This wheel takes the drive from a hardened 12-tooth pinion and hands 0.40 N m, at stall, to the steel hub it sits on. It turns at up to 290 rpm in grease, inside a racing servo.

From z = 0 at the hub's shoulder:
- Hub seat: 4.42 mm, hardened and ground, up to z = 2.1. The hub must stand slightly proud of the wheel, as it takes the thrust.
- Driving pinion: module 0.3, 20°, shift +0.4, tip diameter 4.36 mm, teeth from z = -0.35 to 2.1, axes 9.00 mm apart.
- Another gear passes underneath, its top at z = -0.35. A fixed flange lies above at z = 2.3.
- A shaft stands 7.6 mm from the wheel's axis at its nearest surface.

One per servo, 20,000 servos a year.

The 9.00 mm centre distance at module 0.3 leaves 48 teeth for the wheel, a 4:1 step. The shift is -0.4, equal and opposite to the pinion's, so the axes keep their nominal distance. The tip diameter is 14.76 mm, which passes the nearby shaft by 0.2 mm.

The tooth force is 0.40 / 0.0072 = 56 N, or about 59 N with the mesh's losses. On a face 2 mm wide against so small a pinion, contact stress is near 1,500 MPa between steel flanks. Brass would indent, so the wheel is 16MnCr5, case-hardened. The case must be shallow, about 0.06 mm, because the tooth is only 0.36 mm thick at the pitch circle and needs a tough core.

A plain disc 2.0 mm thick uses the height available and leaves the hub 0.1 mm proud. The 4.40 mm bore, ground after hardening, grips the 4.42 mm seat by press alone. A chamfer on the shoulder side starts it square.

The part in CadQuery (millimetres):

```python
"""Third wheel."""

import math
import cadquery as cq


class Gear:
    def __init__(
        self,
        module,
        teeth,
        shift,
        angle=20,
        blank=0,  # outside diameter, where the tips are cut short
        backlash=0.02,  # off each tooth
    ):
        self.module = module
        self.teeth = teeth
        self.shift = shift
        self.angle = angle
        self.blank = blank
        self.backlash = backlash

    @property
    def tip_d(self):
        return self.blank or self.module * (self.teeth + 2 + 2 * self.shift)

    @property
    def root_d(self):
        return self.module * (self.teeth - 2.5 + 2 * self.shift)


SECOND_WHEEL = Gear(0.3, 48, -0.4)
THIRD_WHEEL = SECOND_WHEEL
BORE_CHAMFER = 0.15
THIRD_WHEEL_T = 2
LARGE_SEAT_D = 4.4


def polar(r, a):
    return r * math.cos(a), r * math.sin(a)


def flank(gear, low, high, grow=0.0, count=6):
    """(radius, half angle of the tooth) along an involute flank."""
    alpha = math.radians(gear.angle)
    base = gear.module * gear.teeth * math.cos(alpha) / 2
    thick = gear.module * (math.pi / 2 + 2 * gear.shift * math.tan(alpha)) - gear.backlash + 2 * grow
    roll = lambda a: math.tan(a) - a
    radii = [low + (high - low) * k / (count - 1) for k in range(count)]
    return [(r, thick / (gear.module * gear.teeth) + roll(alpha) - roll(math.acos(min(base / r, 1)))) for r in radii]


def gear_outline(gear):
    """Involute teeth with round roots; a tooth stands on +x."""
    root, tip, pitch = gear.root_d / 2, gear.tip_d / 2, math.tau / gear.teeth
    side = flank(gear, root + gear.module / 4, tip)
    outline = cq.Workplane("XY").moveTo(*polar(side[0][0], -side[0][1]))
    for k in range(gear.teeth):
        rise = [polar(r, k * pitch - a) for r, a in side]
        fall = [polar(r, k * pitch + a) for r, a in reversed(side)]
        outline = (
            outline.spline(rise[1:], includeCurrent=True)
            .threePointArc(polar(tip, k * pitch), fall[0])
            .spline(fall[1:], includeCurrent=True)
            .threePointArc(polar(root, (k + 0.5) * pitch), polar(side[0][0], (k + 1) * pitch - side[0][1]))
        )
    return outline.close()


result = (
    gear_outline(THIRD_WHEEL)
    .extrude(THIRD_WHEEL_T)
    .faces("<Z")
    .workplane(origin=(0, 0, 0))
    .cskHole(LARGE_SEAT_D, LARGE_SEAT_D + 2 * BORE_CHAMFER, 90)
)
```
